A servo motor's nine-tooth pinion (module 0.3, 20 degrees, shift +0.5) drives this wheel at 8.55 mm centres, and the wheel passes up to 0.13 N m on to a pinion on its own axis, whose ground stub is 3.625 mm across. Fixed posts stand 7.6 mm from the axis on two sides, and above the gear floor there is only 1.4 mm before the next wheel sweeps over it. It turns at 5,350 rpm in grease; 5,000 are needed yearly.

Height is scarce, so this is a flat ring with no hub: 0.8 mm thick, which leaves 0.6 of the 1.4 mm to share above and below.

The centres fix 57 teeth for the pair, 48 of them here. With a shift of -0.5 against the pinion's +0.5, the tip comes to 14.7 mm across and clears the posts by 0.25.

Is 0.8 mm wide enough? The tooth force is 0.13 / 0.0072 = 18 N, or 19 along the line of action. The contact stress is then 0.418 x √(19.2 x 206,000 / (0.8 x 0.389)) = 1,490 MPa. That is too much for soft steel. Case-hardened 16MnCr5 endures about 1,500 MPa in endless running, and about 1.6 times that, 2,400 MPa, for up to 100,000 loads on a tooth. The 0.13 N m comes only when the motor stalls or starts, so 0.8 mm carries this peak with room to spare; running on at that torque would leave none. The blank is turned from bar, hobbed and hardened, and then its faces and its 3.6 mm bore are ground. The bore presses on the stub 0.025 tight, so no key weakens the thin ring.

The model, in CadQuery:

```python
"""First wheel."""

import math
import cadquery as cq

fast_backlash = 0.025
pressure_angle = 20
first_wheel_teeth = dict(module=0.3, count=48, shift=-0.5, tip_d=14.7, backlash=fast_backlash)
first_wheel_t = 0.8
first_bore_d = 3.6


def polar(r, angle):
    return r * math.cos(angle), r * math.sin(angle)


def gear(thickness, module, count, shift, tip_d, backlash):
    """Involute spur teeth with round roots, one of them on +x."""
    pressure, step = math.radians(pressure_angle), 2 * math.pi / count
    pitch_r = module * count / 2
    base_r, tip_r = pitch_r * math.cos(pressure), tip_d / 2
    working_r = pitch_r - module * (1 - shift)
    root_r = working_r - module / 4

    def flank(r, side):
        roll = math.acos(min(1, base_r / r))
        at_pitch = (math.pi / 2 + 2 * shift * math.tan(pressure) - backlash / module) / count
        half_tooth = at_pitch + math.tan(pressure) - pressure - math.tan(roll) + roll
        return polar(r, side * (step / 2 - half_tooth))

    radii = [base_r + (tip_r + 0.02 - base_r) * (k / 5) ** 2 for k in range(6)]
    gap = (
        cq.Workplane("XY")
        .moveTo(*flank(working_r, -1))
        .lineTo(*flank(base_r, -1))
        .spline([flank(r, -1) for r in radii[1:]], includeCurrent=True)
        .lineTo(tip_r + module, 0)
        .lineTo(*flank(tip_r + 0.02, 1))
        .spline([flank(r, 1) for r in radii[-2::-1]], includeCurrent=True)
        .lineTo(*flank(working_r, 1))
        .threePointArc((root_r, 0), flank(working_r, -1))
        .close()
        .extrude(thickness)
        .val()
    )
    return (
        cq.Workplane("XY")
        .circle(tip_r)
        .extrude(thickness)
        .polarArray(0, math.degrees(step / 2), 360, count)
        .eachpoint(lambda loc: gap.moved(loc), combine="cut")
    )


teeth = first_wheel_teeth
thickness = first_wheel_t
bore_d = first_bore_d

wheel = gear(thickness, **teeth).cut(cq.Workplane("XY").circle(bore_d / 2).extrude(thickness))

result = wheel
```
